The iron base of a painting robot has an opening on each of two opposite sides, for reaching the wiring. This cover closes one of them and keeps 0.1 bar of clean air in. From the opening's centre, the window measures 246 mm wide and 138 mm high, and on one side of the base it lies in a recess 278 × 112 mm that must be covered as well. The flat milled face round it is 330 mm wide and runs from 106 mm below the centre to 108 mm above. A rubber gasket 1.5 mm thick lies between. Overspray, solvent wiping and the odd knock from a boot are normal. With two per robot, 800 are made a year.

A flat plate does this job, and laser cutting makes 800 a year without a tool. It is mild steel, painted against solvent and rust.

At 318 × 202 mm it stays inside the milled face and still overlaps the recess by 20 mm at each end, enough for gasket and screws. One plate fits both sides.

The air pushes with only 0.01 × 278 × 138 = 384 N, so strength is no issue. What matters is that the plate presses the gasket evenly between screws. I make it 6.35 mm thick and put eighteen 6.6 mm holes for M6 round the edge, 11 mm in, at steps of 49 mm along the length and 60 mm along the height. The same thickness takes a boot's knock without a dent at the seal. The corners have an 8 mm radius.

CAD program (CadQuery, mm):

```python
"""Side cover."""

import cadquery as cq

CLEAR = {3: 3.4, 4: 4.5, 5: 5.5, 6: 6.6, 8: 9, 10: 11, 12: 13.5, 16: 17.5}  # ISO 273 medium
COVER_T = 6.35
SIDE_COVER = (318, 202)


def frame_of(size, edge, nx, ny):
    """Places round a rectangle, edge inside it."""
    x, y = size[0] / 2 - edge, size[1] / 2 - edge
    half = [(-x + 2 * x * k / nx, -y) for k in range(nx)] + [(x, -y + 2 * y * k / ny) for k in range(ny)]
    return half + [(-u, -v) for u, v in half]


SIDE_POINTS = frame_of(SIDE_COVER, 11, 6, 3)
r = 8

result = (
    cq.Workplane("XY")
    .box(*SIDE_COVER, COVER_T, centered=(True, True, False))
    .edges("|Z")
    .fillet(r)
    .faces(">Z")
    .workplane(origin=(0, 0, COVER_T))
    .pushPoints(SIDE_POINTS)
    .hole(CLEAR[6])
)
```
